We need a spacer that holds a servo motor on a machine and surrounds the shaft coupling between them. Take the motor's flange face as zero and measure toward the machine, in mm.

At 0 the motor has a pilot 50 h7, 3 high, and a flange 6.5 thick with four 5.5 holes on a 70 circle at 45°. M4 x 16 screws with 0.9 washers come through it. At 76 the machine has a pilot 50 h7 and four M6 screws on a 65 circle at 0° and 90°.

The coupling is 40 across. Its clamp screw lies at 25, with its line 12 off the axis, and takes a 5 hex key. A radial set screw lies at 67. The fitter works from 227°, and can turn the shaft.

Torque peaks at 3.8 N m; the motor weighs 1.4 kg. Diameter may reach 90. Oily surroundings. Yearly need: 5,000.

Both ends centre on 50 mm pilots, so one straight bore of 50.02 mm serves both and keeps them in line. I turn the piece from thick 6061 tube and bore it in the same chucking.

The 70 mm screw circle sets the outside: 79 mm leaves 2.5 mm beyond the M4 threads. The wall is then 14.5 mm, far more than 3.8 N m needs, and the piece weighs about 0.6 kg. Thinning the middle would save mass but add a lot of cutting.

The M4 screws reach 8.6 mm into threads 11 mm deep. The M6 threads are 12 mm deep.

The clamp screw's key has to cross the wall at about 22°, which takes 12.3 mm of width, so the slot is 14 mm wide. It runs from 17.5 to 42.5 mm and starts behind the blind end of the nearest M4 hole. A 6 mm hole at 67 mm leads straight to the set screw, between two M6 threads.

Left open, the slot would be a danger while the motor runs: a finger fits through 14 x 25 mm, and the coupling spins only 19.5 mm behind the outer face. So two radial M3 threads, 6 mm deep, lie at 30 mm and 22° to either side of the slot's middle. They hold a curved cover of 1 mm sheet, 35 mm along the axis and 40 mm round, which overlaps the slot by at least 5 mm on every side. The cover is a separate piece, supplied with each spacer; it goes on with two M3 x 6 screws after the coupling is clamped and before the motor runs. The screw heads reach 43.6 mm from the axis, within the 45 mm allowed.

The model, in build123d:

```python
"""Adapter. z = 0 is the motor's flange face, and the machine lies toward -z: the brief's 76 is z = -76 here."""

from math import cos, radians, sin, tan
from build123d import *

MOUNT_PCD = 70
LEAD_IN = 0.5
COUNTERSINK = 0.2
RUN_OUT = 2  # pitches of drilled hole under a blind thread
ADAPTER_D, ADAPTER_L, ADAPTER_CHAMFER = 79, 76, 2
ADAPTER_BORE, ADAPTER_THREAD_L = 50.02, 11  # 50 H7 on the pilot
MACHINE_PCD, MACHINE_THREAD, MACHINE_THREAD_L = 65, 6, 12
ACCESS_ANGLE, SLOT_Z, SLOT_L, SLOT_CORNER_R, PORT_Z, PORT_D = 227, -30, 25, 5, -67, 6  # openings for a hex key
SLOT_W = 14  # passes a 5 key slantwise to the clamp screw of a 40 coupling
SLOT_COVER_ANGLE, SLOT_COVER_THREAD, SLOT_COVER_THREAD_L = 22, 3, 6  # for the cover that keeps fingers off the coupling


def polar(r, angle):
    return r * cos(radians(angle)), r * sin(radians(angle))


def slope(length, angle):
    return length * tan(radians(angle))


def quarters(x, y):
    return [(x, y), (-y, x), (-x, -y), (y, -x)]


MOUNT_HOLES = quarters(*polar(MOUNT_PCD / 2, 45))
MACHINE_HOLES = quarters(MACHINE_PCD / 2, 0)


def section(points):
    with BuildSketch(Plane.XZ) as sketch:
        Polygon(*points, align=None)
    return sketch.sketch


def blind_hole(d, depth, pitch):
    """Section of a tapped hole, mouth at z = 0: the thread, and the tap drill's run-out below it."""
    core, floor = (d - pitch) / 2, depth + RUN_OUT * pitch
    return section([(0, 0), (d / 2 + COUNTERSINK, 0), (d / 2, -COUNTERSINK), (d / 2, -depth), (core, -depth), (core, -floor), (0, -floor - slope(core, 20))])


def tapped(d, depth, pitch):
    with BuildPart() as hole:
        revolve(blind_hole(d, depth, pitch), Axis.Z)
    return hole.part


FLIP = Rot(180, 0, 0)
ADAPTER_PROFILE = [
    (ADAPTER_D / 2 - ADAPTER_CHAMFER, 0), (ADAPTER_D / 2, -ADAPTER_CHAMFER), (ADAPTER_D / 2, -ADAPTER_L + LEAD_IN), (ADAPTER_D / 2 - LEAD_IN, -ADAPTER_L)]
ADAPTER_BORE_PROFILE = [
    (ADAPTER_BORE / 2 + LEAD_IN, 0), (ADAPTER_BORE / 2, -LEAD_IN), (ADAPTER_BORE / 2, -ADAPTER_L + LEAD_IN), (ADAPTER_BORE / 2 + LEAD_IN, -ADAPTER_L)]

side = Plane(polar(ADAPTER_D / 2, ACCESS_ANGLE), x_dir=(0, 0, 1), z_dir=polar(1, ACCESS_ANGLE))
with BuildPart() as part:
    revolve(section(ADAPTER_PROFILE + ADAPTER_BORE_PROFILE[::-1]), Axis.Z)
    with Locations(*MOUNT_HOLES):
        add(tapped(4, ADAPTER_THREAD_L, 0.7), mode=Mode.SUBTRACT)
    with Locations(*[Pos(x, y, -ADAPTER_L) * FLIP for x, y in MACHINE_HOLES]):
        add(tapped(MACHINE_THREAD, MACHINE_THREAD_L, 1), mode=Mode.SUBTRACT)
    with BuildSketch(side):
        with Locations((SLOT_Z, 0)):
            RectangleRounded(SLOT_L, SLOT_W, SLOT_CORNER_R)
        with Locations((PORT_Z, 0)):
            Circle(PORT_D / 2)
    extrude(amount=-ADAPTER_D / 2, mode=Mode.SUBTRACT)
    # threads for the slot's cover; each cut begins 0.1 outside the round face
    with Locations(*[Rot(0, 0, ACCESS_ANGLE + a) * Pos(ADAPTER_D / 2 + 0.1, 0, SLOT_Z) * Rot(0, 90, 0) for a in (-SLOT_COVER_ANGLE, SLOT_COVER_ANGLE)]):
        add(tapped(SLOT_COVER_THREAD, SLOT_COVER_THREAD_L + 0.1, 0.5), mode=Mode.SUBTRACT)

result = part.part
```
